One sloping panel carries the screen and the buttons of a rebar threading machine: a touch screen (body 191 x 137 mm, bezel 204 x 145, 0.64 kg), an emergency stop with a 34 mm mushroom and a selector with a 30 mm bezel, both for 22 mm holes, and a start button for a 16 mm hole with a 21 mm bezel. The panel closes a console 410 mm long and 176 mm up the slope, onto a foam seal 14 mm wide; counted from its lower left corner, M5 threads wait at 16, 205 and 394 mm across, each at 8 and 168 mm up, in flanges that reach 17 mm in from both long edges, and plates support the two ends. Gloved hands strike the stop hard, wet dust settles on everything, and 400 panels are needed a year.

The panel must hold four controls and press evenly on its seal. Flanges and end plates support its whole rim, so a flat laser-cut sheet of DC01, 1.5 mm thick and painted, is enough and needs no bends.

The screen decides the layout. Its cut-out of 192 x 138 leaves 0.5 mm round the body, and the bezel covers the gap. Between the two 17 mm flanges only 142 mm is free, so the cut-out lies in the middle of the height and clears each flange by 2 mm.

The switches stand to its left:

- **Stop:** 62 mm across and 58 up, in the lower half, nearer the operator.
- **Selector:** 51 mm to the right of the stop, which leaves 19 mm between mushroom and bezel.
- **Start:** 77 mm above the stop. That leaves 49.5 mm between the mushroom's rim and the start button's bezel, so a hand going for one misses the other.

Six holes of 5.5 take the M5 screws.

The model, in OpenSCAD:

```openscad
// Console face.

$fn = 96;

THIN_SHEET = 1.5;
CONSOLE_L = 410;
SLOPE_L = 176;
FACE_SCREWS = [for (x = [16, CONSOLE_L / 2, CONSOLE_L - 16], s = [8, SLOPE_L - 8]) [x, s]];
SCREEN_AT = [275, 88];
SCREEN_CUT = [192, 138];
START_AT = [62, 135];
STOP_AT = [62, 58];
SELECTOR_AT = [113, 58];
CLEAR_5 = 5.5;
CORNER_R = 2;

module bore(d, spots) {
    for (spot = spots)
        translate(spot) circle(d = d);
}

linear_extrude(THIN_SHEET)
difference() {
    offset(r = CORNER_R) offset(delta = -CORNER_R) square([CONSOLE_L, SLOPE_L]);
    translate(SCREEN_AT) square(SCREEN_CUT, center = true);
    bore(22.5, [STOP_AT, SELECTOR_AT]);  // 22 hole
    bore(16.2, [START_AT]);
    bore(CLEAR_5, FACE_SCREWS);
}
```
